A three-phase, two-pole motor running at 400 Hz needs the iron that carries its field and holds its coils.

What it meets:
- an aluminium body with a 60 H6 bore, ending at a step to 58. The core goes in from the other end, up to the step, and must stay tight by friction up to 110 °C;
- a rotor 30.4 mm across and 80 mm long, with an air gap of 0.2 to 0.35 mm;
- twelve coil sides, each of 24 turns of 1 mm² copper, filling half of the space inside 0.25 mm paper. The wires enter one by one from the bore.

The flux is 1.54 mWb per pole. Losses at 400 Hz must stay low, since only air cools the body. Make 5,000 a year.

At 400 Hz, eddy losses call for thin sheet: M270-35A, 0.35 mm thick, stamped and interlocked into an 80 mm stack to match the rotor.

The 31 mm bore leaves a 0.3 mm air gap. The twelve teeth have parallel sides 3 mm apart, so the flux density, about 1.7 T, stays even along them. The slots widen outward to about 56 mm² each, which leaves about 48 mm² inside the paper for 24 mm² of copper. Behind them 6.1 mm of iron carries half of the pole flux: 0.77 mWb / (6.1 x 80 mm²) = 1.6 T.

Each slot opens to the bore through a 2 mm mouth, wide enough to feed in the wires, with tooth tips 0.7 mm thick on both sides.

The outside is ground to 60.1 mm, which is 0.068 to 0.10 mm tight in the bore. That lasts to about 118 °C. The leading end starts at 59.5 mm and rises over 1 mm, to guide the core into the hot body.

CAD program (FreeCAD, mm):

```python
"""Stator core."""

import FreeCAD as App
import Part
from FreeCAD import Vector
from math import cos, radians, tan

STATOR_D = 60
CORE_L = 80
STATOR_BORE = 31
STATOR_SHRINK = 0.1
STATOR_OUT = [(0, STATOR_D - 0.5), (1, STATOR_D + STATOR_SHRINK), (CORE_L, STATOR_D + STATOR_SHRINK)]
SLOTS, TOOTH, SLOT_IN, SLOT_OUT, SLOT_MOUTH, SLOT_R = 12, 3, 16.2, 23.7, 2, 1


def section(outside, inside):
    """Half section of a turned piece."""
    points = [Vector(x, d / 2, 0) for x, d in [*outside, *inside[::-1]]]
    return Part.Face(Part.makePolygon([*points, points[0]]))


def plain(d, start, end):
    return [(start, d), (end, d)]


def slot_half(r):
    """Half the width of a stator slot between parallel-sided teeth."""
    half = radians(180 / SLOTS)
    return r * tan(half) - TOOTH / 2 / cos(half)


def between_teeth(start, end):
    corners = [(r, slot_half(r)) for r in (end, start)]
    return [*corners, *[(r, -w) for r, w in corners[::-1]]]


def slot_shape(start):
    points = [Vector(0, r, w) for r, w in between_teeth(start, SLOT_OUT)]
    slot = Part.Face(Part.makePolygon([*points, points[0]])).extrude(Vector(CORE_L, 0, 0))
    # the two long edges at the slot's outer end
    corners = [e for e in slot.Edges
               if e.BoundBox.XLength > CORE_L / 2 and e.CenterOfMass.y > SLOT_OUT - 0.01]
    return slot.makeFillet(SLOT_R, corners)


core = section(STATOR_OUT, plain(STATOR_BORE, 0, CORE_L)).revolve(Vector(0, 0, 0), Vector(1, 0, 0), 360)

mouth = Part.makeBox(CORE_L, 3, SLOT_MOUTH, Vector(0, STATOR_BORE / 2 - 3 / 2, -SLOT_MOUTH / 2))
slot = slot_shape(SLOT_IN).fuse(mouth).removeSplitter()
slots = [slot.rotated(Vector(0, 0, 0), Vector(1, 0, 0), i * 360 / SLOTS) for i in range(SLOTS)]

result = core.cut(slots).removeSplitter()
Part.show(result)
```
